A quadcopter's rotor arm folds back along the frame. This piece joins a left arm to its frame corner. Datum: middle of the corner's face, x outward along the open arm, z up.

- Corner: 84 x 84 mm face, 25 mm pilot hole, M6 threads at y, z = ±33; on the axis a 16 mm conduit ends in a holder for a 19 mm hole, and its three leads run on through a grommet for the same hole.
- Hinge lug: 26 mm thick, 13 mm radius, 1.5 mm washer on top. Its axis crosses (30, -44, 0), top leaning 11° toward the corner. It swings 135° toward -y, to a stop.
- Hinge pin: 10 mm above the lug, 14 mm below, with a 20 mm head, flatted to 16 mm, 21 to 25 mm below the lug's middle; it must not turn. Springs press with 3.8 kN, 26.5 mm above that middle.
- Arm: 56 mm sleeve to x = 104; 66 x 24 mm collar at x = 144, held by an 8 mm lever on a 5 mm pin at y = 14, z = 48.
- Load: 370 N upward at x = 726.
- Turned over, it serves the rear corner.
- Outdoors; 400 a year.

The arm has to leave sideways, so the body is a half shell, open toward -y. Pin and collar are 114 mm apart and share the bending: 370 x 582 / 114 = 1.9 kN at the pin and 2.3 kN at the jaw.

An open shell twists easily. Plates 5.5 mm thick above and below the sleeve close it partly, and three ribs run along its back and over the jaw. The shell itself is 4 mm thick, the jaw 10 mm.

Such a shape is mostly air, so it is investment cast in A356. Only flange, jaw and fork are milled. The flange is 10 mm thick, dished to 5 mm in the middle, with a 4 mm spigot for the pilot hole.

The jaw's mouth flares by 10° to lead the collar in. The fork's cheeks widen toward the flange; a 16.2 mm keyway across the lower one holds the pin's flats. Lever seats at top and bottom let the same piece work turned over.

CAD program (CadQuery, mm):

```python
"""Left cradle."""

import math
import cadquery as cq

FRAME_H = 84
FRAME_TOP = FRAME_H / 2
ROOT_HALF = 42
WAY_D = 19
FLANGE_T, FLANGE_WEB, FLANGE_BOLT, SPIGOT_D, SPIGOT_L = 10, 5, 33, 25, 4
HINGE_X = 30
HINGE_Y = 44
HINGE_LEAN = 11
PIN_D = 10
PIN_HEAD_D = 14
BUSH_FLANGE = 1
LUG_T = 24
FORK_R = 13
FORK_FLARE = 28
STOP_R = 16
FRICTION_T = 1.5
LUG_FACE = LUG_T / 2 + BUSH_FLANGE
FORK_GAP = 2 * (LUG_FACE + FRICTION_T)
NUT_CHEEK, HEAD_CHEEK = FORK_GAP / 2 + 12, FORK_GAP / 2 + 9  # outer faces of the fork, from the lug's middle
PIN_KEY_D = 20
PIN_FLATS = 16
KEYWAY_DEPTH = 3
KEYWAY_FLOOR = HEAD_CHEEK - KEYWAY_DEPTH
CHEEK_FROM = -10
CHEEK_RELIEF = 1.1
CRADLE_BORE_R, CRADLE_R, CRADLE_RIB_R, CRADLE_RIBS, RIB_W, EDGE_W = 32, 36, 40, (52, 92), 5, 6
BACK_RIBS, JAW_RIB_H = ((0, CRADLE_RIB_R), (-19, 35), (19, 35)), 2  # height and depth of the ribs along the back, which run on over the jaw
GUSSET_REACH, GUSSET_Z, GUSSET_T = 26, 35.5, 5.5  # plates above and below the sleeve keep the open shell from twisting
LOCK_X, LOCK_W, LOCK_R, JAW_R, JAW_REACH, JAW_FLARE = 144, 24, 33, 43, 8, 10
LEVER_PIVOT = (-14, 48)
LEVER_SLOT = 8.7
LEVER_FLOOR = 39.5
DOWEL_D = 5
CLEAR = {3: 3.4, 4: 4.5, 5: 5.5, 6: 6.6, 8: 9}


def sin(degrees):
    return math.sin(math.radians(degrees))


def cos(degrees):
    return math.cos(math.radians(degrees))


def tan(degrees):
    return math.tan(math.radians(degrees))


def block(x0, x1, y0, y1, z0, z1, plane="XY"):
    middle = ((x0 + x1) / 2, (y0 + y1) / 2, (z0 + z1) / 2)
    return cq.Workplane(plane).transformed(offset=middle).box(abs(x1 - x0), abs(y1 - y0), abs(z1 - z0))


def boss(point, along, d, length):
    return cq.Workplane(obj=cq.Solid.makeCylinder(d / 2, length, cq.Vector(point), cq.Vector(along)))


def hole(point, along, d, depth, lead=0):
    """A hole from point, with a lead-in chamfer at its mouth."""
    tool = boss(point, along, d, depth)
    if lead:
        tool = tool.union(cq.Workplane(obj=cq.Solid.makeCone(d / 2 + lead, d / 2, lead, cq.Vector(point), cq.Vector(along))))
    return tool


def polygon(points, workplane):
    """A closed outline through corners (u, v) or (u, v, radius)."""
    for i, (u, v, *radius) in enumerate(points):
        corner = start = cq.Vector(u, v)
        if radius:
            r = radius[0]
            before = (cq.Vector(*points[i - 1][:2]) - corner).normalized()
            after = (cq.Vector(*points[(i + 1) % len(points)][:2]) - corner).normalized()
            half = math.degrees(before.getAngle(after)) / 2
            start, end = corner + before * (r / tan(half)), corner + after * (r / tan(half))
            middle = corner + (before + after).normalized() * (r / sin(half) - r)
        workplane = workplane.lineTo(start.x, start.y) if i else workplane.moveTo(start.x, start.y)
        if radius:
            workplane = workplane.threePointArc((middle.x, middle.y), (end.x, end.y))
    return workplane.close()


def across(x):
    """A workplane across the cradle at x."""
    return cq.Workplane("YZ", origin=(x, 0, 0))


FLANGE_HOLES = [(y, z) for y in (-FLANGE_BOLT, FLANGE_BOLT) for z in (-FLANGE_BOLT, FLANGE_BOLT)]
HINGE_ORIGIN = cq.Vector(HINGE_X, HINGE_Y, 0)
HINGE_ALONG = cq.Vector(cos(HINGE_LEAN), 0, sin(HINGE_LEAN))
HINGE_AXIS = cq.Vector(-sin(HINGE_LEAN), 0, cos(HINGE_LEAN))
HINGE_FRAME = cq.Plane(HINGE_ORIGIN, HINGE_ALONG, HINGE_AXIS)
HINGE_SIDE = cq.Plane(HINGE_ORIGIN, HINGE_ALONG, cq.Vector(0, -1, 0))
LOCK_FROM, LOCK_TO = LOCK_X - LOCK_W / 2, LOCK_X + LOCK_W / 2
FLANGE_DISH_D, FLANGE_DISH_Y = 48, -7


def fork_outline(back, workplane):
    """The cheeks widen toward the flange."""
    u, v = FORK_R * sin(FORK_FLARE), -FORK_R * cos(FORK_FLARE)
    return (
        workplane.moveTo(back, v + (back - u) * tan(FORK_FLARE))
        .lineTo(u, v)
        .threePointArc((FORK_R, 0), (0, FORK_R))
        .lineTo(back, FORK_R)
        .close()
    )


def cradle_shell():
    """Half shell with three ribs along its back and a flange along each edge."""
    length = LOCK_FROM - FLANGE_T
    body = across(FLANGE_T).circle(CRADLE_R).extrude(length)
    for z, depth in BACK_RIBS:
        rib = [(-20, z - RIB_W / 2), (-depth, z - RIB_W / 2, 1), (-depth, z + RIB_W / 2, 1), (-20, z + RIB_W / 2)]
        body = body.union(polygon(rib, across(FLANGE_T)).extrude(length))
    edge = [(0, -FRAME_TOP), (-EDGE_W, -FRAME_TOP, 1), (-EDGE_W, FRAME_TOP, 1), (0, FRAME_TOP)]
    body = body.union(polygon(edge, across(FLANGE_T)).extrude(length))
    body = (
        body.edges("|X")
        .filter(lambda e: e.Center().y < -1 and abs(math.hypot(e.Center().y, e.Center().z) - CRADLE_R) < 0.01)
        .fillet(1)
    )
    return body.cut(across(FLANGE_T).circle(CRADLE_BORE_R).extrude(length))


def gusset_outline():
    return [(FLANGE_T, -1), (FLANGE_T, GUSSET_REACH), (FLANGE_T + 12, GUSSET_REACH, 20), (LOCK_FROM, JAW_REACH), (LOCK_FROM, -1)]


def cradle_casting():
    """The cradle before its holes."""
    flange = [(-ROOT_HALF, -FRAME_TOP, 8), (ROOT_HALF, -FRAME_TOP, 8), (ROOT_HALF, FRAME_TOP, 8), (-ROOT_HALF, FRAME_TOP, 8)]
    shell = [(FLANGE_T, CRADLE_BORE_R), (FLANGE_T, CRADLE_RIB_R), (FLANGE_T + 24, CRADLE_R)]
    for x in CRADLE_RIBS:
        shell += [(x - 1, CRADLE_R, 2), (x, CRADLE_RIB_R, 1), (x + RIB_W, CRADLE_RIB_R, 1), (x + RIB_W + 1, CRADLE_R, 2)]
    shell += [(LOCK_FROM - 24, CRADLE_R), (LOCK_FROM, JAW_R - 1), (LOCK_FROM, JAW_R), (LOCK_TO, JAW_R), (LOCK_TO, CRADLE_BORE_R)]
    ear_back, ear_top = LEVER_PIVOT[0] - 8, LEVER_PIVOT[1] + 7
    jaw = [(JAW_REACH / 2, ear_top, 5), (JAW_REACH, JAW_R - 2, 2), (JAW_REACH, LOCK_R), (ear_back, LOCK_R - 2), (ear_back, ear_top, 7)]
    blend = [(-1, GUSSET_Z - 3), (0, GUSSET_Z - 3), (0, GUSSET_Z, 2), (3, GUSSET_Z), (3, GUSSET_Z + 1), (-1, GUSSET_Z + 1)]

    body = polygon(shell, cq.Workplane("XY")).revolve(360, (0, 0, 0), (1, 0, 0))
    body = body.union(cradle_shell())
    for z, depth in BACK_RIBS:
        crest = math.sqrt((JAW_R + JAW_RIB_H) ** 2 - z ** 2)
        rib = [(LOCK_FROM - 20, -20), (LOCK_FROM - 20, 1 - depth), (LOCK_FROM, -crest, 6), (LOCK_TO - 2, -crest, 2), (LOCK_TO - 1, -20)]
        body = body.union(polygon(rib, cq.Workplane("XY", origin=(0, 0, z))).extrude(RIB_W / 2, both=True))
    body = body.cut(block(FLANGE_T, LOCK_TO, 0, 50, -50, 50))

    for side in (1, -1):
        gusset = polygon(gusset_outline(), cq.Workplane("XY", origin=(0, 0, side * GUSSET_Z)))
        body = body.union(gusset.extrude(side * GUSSET_T))
        body = body.union(polygon([(y, side * z, *r) for y, z, *r in blend], across(FLANGE_T)).extrude(LOCK_FROM - FLANGE_T))
        body = body.union(polygon([(y, side * z, *r) for y, z, *r in jaw], across(LOCK_FROM)).extrude(LOCK_W))
        body = body.cut(block(LOCK_X - LEVER_SLOT / 2, LOCK_X + LEVER_SLOT / 2, -30, 20, side * LEVER_FLOOR, side * 60))

    fork = fork_outline(-25, cq.Workplane(HINGE_FRAME).workplane(offset=-HEAD_CHEEK))
    body = body.union(fork.extrude(HEAD_CHEEK + NUT_CHEEK))
    body = body.cut(hole((FLANGE_T, 0, 0), (1, 0, 0), 2 * CRADLE_BORE_R, LOCK_TO))
    body = body.cut(block(-STOP_R, 20, -30, 20, -FORK_GAP / 2, FORK_GAP / 2, HINGE_FRAME))
    for side in (1, -1):
        relief = [(-STOP_R, 0), (-STOP_R, FORK_GAP / 2 + CHEEK_RELIEF, 3), (CHEEK_FROM, FORK_GAP / 2 + CHEEK_RELIEF), (CHEEK_FROM, 0)]
        body = body.cut(polygon([(u, side * v, *r) for u, v, *r in relief], cq.Workplane(HINGE_SIDE)).extrude(30, both=True))

    body = body.union(polygon(flange, across(0)).extrude(FLANGE_T))
    body = body.union(block(0, FLANGE_T, 0, HINGE_Y + FORK_R, -28, 28))
    body = body.cut(hole((FLANGE_T, FLANGE_DISH_Y, 0), (-1, 0, 0), FLANGE_DISH_D, FLANGE_T - FLANGE_WEB))
    return body.union(boss((0, 0, 0), (-1, 0, 0), SPIGOT_D - 0.05, SPIGOT_L))


def seat_outline(workplane):
    """The jaw's seat for the lock collar, with its flared mouth."""
    r, reach = LOCK_R + 0.02, 30
    y, z = -r * sin(JAW_FLARE), r * cos(JAW_FLARE)
    return (
        workplane.moveTo(y, z)
        .threePointArc((-r, 0), (y, -z))
        .lineTo(y + reach, -z - reach * tan(JAW_FLARE))
        .lineTo(y + reach, z + reach * tan(JAW_FLARE))
        .close()
    )


KEYWAY_HALF, KEYWAY_BACK, KEYWAY_MOUTH = PIN_FLATS / 2 + 0.1, -PIN_KEY_D / 2 - 1, FORK_R + 7
KEYWAY = [(KEYWAY_BACK, -KEYWAY_HALF, 4.2), (KEYWAY_MOUTH, -KEYWAY_HALF), (KEYWAY_MOUTH, KEYWAY_HALF), (KEYWAY_BACK, KEYWAY_HALF, 4.2)]


def make_right_cradle():
    body = cradle_casting()
    body = body.cut(seat_outline(across(LOCK_FROM - 1)).extrude(LOCK_W + 2))
    body = body.cut(hole((-SPIGOT_L, 0, 0), (1, 0, 0), WAY_D, 20, lead=1))
    body = body.cut(across(0).pushPoints(FLANGE_HOLES).circle(CLEAR[6] / 2).extrude(FLANGE_T))
    for side in (1, -1):
        body = body.cut(hole((LOCK_TO, LEVER_PIVOT[0], side * LEVER_PIVOT[1]), (-1, 0, 0), DOWEL_D, LOCK_W, lead=0.3))
    body = body.cut(polygon(KEYWAY, cq.Workplane(HINGE_FRAME).workplane(offset=-HEAD_CHEEK)).extrude(KEYWAY_DEPTH))
    body = body.cut(hole(HINGE_ORIGIN - HINGE_AXIS * KEYWAY_FLOOR, HINGE_AXIS, PIN_HEAD_D, KEYWAY_FLOOR, lead=0.5))
    return body.cut(hole(HINGE_ORIGIN + HINGE_AXIS * (FORK_GAP / 2), HINGE_AXIS, PIN_D, NUT_CHEEK))


result = make_right_cradle().mirror("XZ")
```
